Design the middle of a 30 × 12 mm servo case, 1,500 a year, for dusty use; heights count from the case's bottom, x from its middle. Covers locate on it at 10.8 and 25, with M1.4 screws passing at x ±13.6, y ±4.6, and it carries a 12 mm motor at x -8.2 (face at 22.3, 3 mm boss and shaft upward), 1.5 mm gear pins at x -3.85 and 2.3 (feet at 22.3 and 20.9), a 6 × 2.5 mm bearing at x 8.7 from 21.9 up, loaded with 90 N, a 9 mm wide potentiometer below 20.5 (its 5 mm pilot rises 0.5 above that) and a 10.2 mm wide board whose top is at 12.55. Wheels 6.9 and 9.5 mm across turn on the first pin from 23.5 and 25.35, and others of 9.8 and 9.5 on the second from 24.6 and 26.3, while the output's lug (radius 3.8, ±20° about +x, heights 25.2 to 28.1, under a 9.6 mm wheel) must stop after 70° each way against 0.8 N m.

Motor, pins and bearing need true centres, so one deck carries them all, milled from 6061-T6, which also spreads the motor's heat.

The 12.04 mm motor bore is wider than the case is thick, so I open it as a 3.3 mm window on each face rather than leave a torn edge. Over the motor, the first wheel's recess leaves 1.1 mm of deck. That pin's hole goes right through; the other is blind and 3.6 mm deep.

The bearing drops in from above onto a 1.4 mm lip. Below it, the bay's walls are 9.1 mm apart and key the potentiometer, and a wider rebate ends in the board's ledge at 12.55.

Two round spigots, 0.03 mm slack a side, locate the top cover. The one at the shaft rises to 27.9 on the motor side, and its faces, square to x through the shaft's axis, stop the lug at 70°. At 0.8 N m the lug bears on them with about 130 MPa, half of yield.

The model, in FreeCAD:

```python
"""Middle section.

The model's zero height is the section's lower face, 10.8 above the case's bottom; names in Z_ count from the case's bottom.
"""

import math

import FreeCAD as App
import Part
from FreeCAD import Vector

LENGTH = 30
THICK = 12
CORNER_R = 1.2
Z_LOWER_SEAM = 10.8
Z_UPPER_SEAM = 25
WINDOW_W = 3.3
GROOVE_W, GROOVE_PITCH, GROOVE_DEPTH, GROOVE_CUTTER_D = 1.6, 2.9, 0.2, 6
Z_LONG_GROOVE, LONG_GROOVE_TIPS = 14.2, (-2.8, -3.55, -4.3)
Z_SHORT_GROOVE, SHORT_GROOVE_TIPS = 15.1, (-11.3, -11.9, -12.7)
LEAD_IN = 0.2
SPIGOT_PLAY = 0.03  # a side
SCREW_X = 13.6
SCREW_Y = 4.6
SCREW_CLEAR = 1.5
SCREW_PLACES = [(sx * SCREW_X, sy * SCREW_Y) for sx, sy in ((-1, -1), (1, -1), (1, 1), (-1, 1))]
MOTOR_X = -8.2
MOTOR_D = 12
Z_MOTOR_FACE = 22.3
MOTOR_BORE = MOTOR_D + 0.04  # a bond line
MOTOR_BOSS_HOLE = 4

# Module, pinion teeth, wheel teeth
GEAR_PAIRS = [(0.3, 7, 22), (0.3, 9, 32), (0.3, 10, 31), (0.3, 10, 31), (0.4, 9, 23)]
CENTRES = [module * (pinion + wheel) / 2 for module, pinion, wheel in GEAR_PAIRS]
PIN_A_X = MOTOR_X + CENTRES[0]
PIN_B_X = PIN_A_X + CENTRES[1]
OUTPUT_X = PIN_B_X + CENTRES[4]
WHEEL_FACE, WHEEL_GAP, Z_FIRST_WHEEL = {1: 0.9, 2: 0.55, 3: 0.75, 4: 1.6, 5: 3}, 0.2, 23.5
Z_GEAR = {n: Z_FIRST_WHEEL + sum(WHEEL_FACE[k] + WHEEL_GAP for k in range(1, n)) for n in WHEEL_FACE}
GEAR_LEAD_IN = 0.1
PIN_HOLE = 1.5
Z_PIN_A = Z_MOTOR_FACE
Z_PIN_B = 20.9
SHIM_T = 0.1
Z_RECESS_A, Z_RECESS_B, RECESS_A_R, RECESS_B_R = Z_GEAR[1] - SHIM_T, Z_GEAR[2] - SHIM_T, 3.7, 5.1
GEAR_ROOM_R = 5.2
Z_SPIGOT, Z_STOP_BLOCK, STOP_GAP, STOP_TRACK_R = 26.5, Z_GEAR[5] - WHEEL_GAP, 3, 3.95
LOWER_BEARING, Z_LOWER_BEARING, LOWER_LIP_D = (2, 6, 2.5), 21.9, 5.2
BEARING_WAY_D = 6.3
BAY_X0 = -1.4
BAY_X1 = 8.9
BAY_R = 4.55
BAY_CORNER_R = 1.6
Z_BAY_ROOF = 20.5
REBATE_R = 5.2
SPIGOT_H = 0.8
BOARD_T = 0.8
BOARD_END_PLAY = 0.15
Z_RIM = Z_LOWER_SEAM + SPIGOT_H
Z_BOARD = Z_RIM + BOARD_END_PLAY
Z_LEDGE = Z_BOARD + BOARD_T


def circle_at(part, x, z, diameter):
    """The circular edges of that diameter about (x, 0, z)."""
    return [edge for edge in part.Edges
            if isinstance(edge.Curve, Part.Circle)
            and abs(edge.Curve.Radius - diameter / 2) < 0.005
            and (edge.Curve.Center - Vector(x, 0, z)).Length < 0.005]


def line(a, b):
    return Part.LineSegment(Vector(*a), Vector(*b)).toShape()


def arc(a, b, c):
    return Part.Arc(Vector(*a), Vector(*b), Vector(*c)).toShape()


def bay_sketch(radius):
    """Plan of the electronics bay: square toward the motor, round at the shaft end."""
    r, c = radius, BAY_CORNER_R
    k = c * (1 - math.sqrt(0.5))
    return Part.Face(Part.Wire([
        line((BAY_X1, r), (BAY_X0 + c, r)),
        arc((BAY_X0 + c, r), (BAY_X0 + k, r - k), (BAY_X0, r - c)),
        line((BAY_X0, r - c), (BAY_X0, c - r)),
        arc((BAY_X0, c - r), (BAY_X0 + k, k - r), (BAY_X0 + c, -r)),
        line((BAY_X0 + c, -r), (BAY_X1, -r)),
        arc((BAY_X1, -r), (BAY_X1 + r, 0), (BAY_X1, r)),
    ]))


def groove_centre(tip, end):
    """Where the groove cutter leaves the face; end is +1 for the shaft end of the case, -1 for the motor end."""
    return tip + end * math.sqrt(GROOVE_DEPTH * (GROOVE_CUTTER_D - GROOVE_DEPTH))


def groove_sketch(tip, end):
    """A cooling groove that runs round one end of the case and out of both broad faces."""
    x = groove_centre(tip, end)
    r = GROOVE_CUTTER_D / 2
    s = r * math.sqrt(0.5)
    c = CORNER_R - GROOVE_DEPTH
    k = c * (1 - math.sqrt(0.5))
    floor_x = LENGTH / 2 - GROOVE_DEPTH
    floor_y = THICK / 2 - GROOVE_DEPTH
    out_y = floor_y + r
    return Part.Face(Part.Wire([
        arc((x - end * r, out_y), (x - end * s, out_y - s), (x, floor_y)),
        line((x, floor_y), (end * (floor_x - c), floor_y)),
        arc((end * (floor_x - c), floor_y), (end * (floor_x - k), floor_y - k), (end * floor_x, floor_y - c)),
        line((end * floor_x, floor_y - c), (end * floor_x, c - floor_y)),
        arc((end * floor_x, c - floor_y), (end * (floor_x - k), k - floor_y), (end * (floor_x - c), -floor_y)),
        line((end * (floor_x - c), -floor_y), (x, -floor_y)),
        arc((x, -floor_y), (x - end * s, s - out_y), (x - end * r, -out_y)),
        line((x - end * r, -out_y), (end * LENGTH, -out_y)),
        line((end * LENGTH, -out_y), (end * LENGTH, out_y)),
        line((end * LENGTH, out_y), (x - end * r, out_y)),
    ]))


GROOVES = [(z + k * GROOVE_PITCH, tip, end)
           for z, tips, end in ((Z_LONG_GROOVE, LONG_GROOVE_TIPS, 1), (Z_SHORT_GROOVE, SHORT_GROOVE_TIPS, -1))
           for k, tip in enumerate(tips)]


def level(z):
    return z - Z_LOWER_SEAM


def cylinder(x, radius, z0, z1, y=0):
    """An upright cylinder between two heights of the case."""
    return Part.makeCylinder(radius, z1 - z0, Vector(x, y, level(z0)))


def block(x0, x1, width, z0, z1):
    """A box between two heights of the case, centred across its thickness."""
    return Part.makeBox(x1 - x0, width, z1 - z0, Vector(x0, -width / 2, level(z0)))


section = block(-LENGTH / 2, LENGTH / 2, THICK, Z_LOWER_SEAM, Z_UPPER_SEAM)
section = section.makeFillet(CORNER_R, [e for e in section.Edges if abs(e.Vertexes[0].Z - e.Vertexes[-1].Z) > 1])
for z, tip, end in GROOVES:
    groove = groove_sketch(tip, end).extrude(Vector(0, 0, GROOVE_W))
    groove.translate(Vector(0, 0, level(z) - GROOVE_W / 2))
    section = section.cut(groove)

# Two spigots locate the top cover; the one at the shaft rises into the travel stops
for x in (MOTOR_X, OUTPUT_X):
    section = section.fuse(cylinder(x, GEAR_ROOM_R - SPIGOT_PLAY, Z_UPPER_SEAM, Z_SPIGOT))
stops = cylinder(OUTPUT_X, GEAR_ROOM_R - SPIGOT_PLAY, Z_SPIGOT, Z_STOP_BLOCK)
stops = stops.cut(block(OUTPUT_X, OUTPUT_X + THICK, THICK, Z_SPIGOT, Z_STOP_BLOCK))
section = section.fuse(stops).removeSplitter()

# Track in which the shaft's lug swings between the stops
track = cylinder(OUTPUT_X, STOP_TRACK_R, Z_UPPER_SEAM, Z_SPIGOT)
track = track.cut(block(OUTPUT_X - THICK, OUTPUT_X, THICK, Z_UPPER_SEAM, Z_SPIGOT))
track = track.fuse(block(OUTPUT_X, OUTPUT_X + STOP_GAP, THICK, Z_UPPER_SEAM, Z_SPIGOT))
section = section.cut(track).removeSplitter()

# Recesses for the first two wheels, room above the seam for the next two, and the way in for the lower bearing
for x, radius, z in ((PIN_A_X, RECESS_A_R, Z_RECESS_A), (PIN_A_X, RECESS_B_R, Z_UPPER_SEAM),
                     (PIN_B_X, RECESS_B_R, Z_RECESS_B), (OUTPUT_X, BEARING_WAY_D / 2, Z_RECESS_B)):
    section = section.cut(cylinder(x, radius, z, Z_STOP_BLOCK)).removeSplitter()
section = section.cut(cylinder(OUTPUT_X, LOWER_BEARING[1] / 2, Z_LOWER_BEARING, Z_RECESS_B))
section = section.cut(cylinder(OUTPUT_X, LOWER_LIP_D / 2, Z_BAY_ROOF, Z_LOWER_BEARING)).removeSplitter()
section = section.makeChamfer(GEAR_LEAD_IN, circle_at(section, OUTPUT_X, level(Z_RECESS_B), LOWER_BEARING[1]))

# Seats for the gear pins; the one over the motor goes through the deck
for x, z, foot in ((PIN_A_X, Z_RECESS_A, Z_PIN_A), (PIN_B_X, Z_RECESS_B, Z_PIN_B)):
    section = section.cut(cylinder(x, PIN_HOLE / 2, foot, z))
    section = section.makeChamfer(GEAR_LEAD_IN, circle_at(section, x, level(z), PIN_HOLE))

# Motor bore, which breaks out of both faces as windows
bore = cylinder(MOTOR_X, MOTOR_BORE / 2, Z_LOWER_SEAM, Z_MOTOR_FACE)
bore = bore.fuse(block(MOTOR_X - WINDOW_W / 2, MOTOR_X + WINDOW_W / 2, THICK + 2, Z_LOWER_SEAM, Z_MOTOR_FACE))
section = section.cut(bore.removeSplitter())
section = section.cut(cylinder(MOTOR_X, MOTOR_BOSS_HOLE / 2, Z_LOWER_SEAM - 1, Z_STOP_BLOCK + 1))

# Electronics bay, with a rebate for the board and the bottom cover
for radius, z in ((BAY_R, Z_BAY_ROOF), (REBATE_R, Z_LEDGE)):
    section = section.cut(bay_sketch(radius).extrude(Vector(0, 0, level(z))))
section = section.removeSplitter()
rebate_rim = [e for e in section.Edges
              if e.BoundBox.ZMax < 0.01 and e.BoundBox.XMin > BAY_X0 - 0.1 and e.BoundBox.XMax < LENGTH / 2 - 0.1]
section = section.makeChamfer(LEAD_IN, rebate_rim)
for x, y in SCREW_PLACES:
    section = section.cut(cylinder(x, SCREW_CLEAR / 2, Z_LOWER_SEAM - 1, Z_STOP_BLOCK + 1, y))

result = section.removeSplitter()
Part.show(result)
```
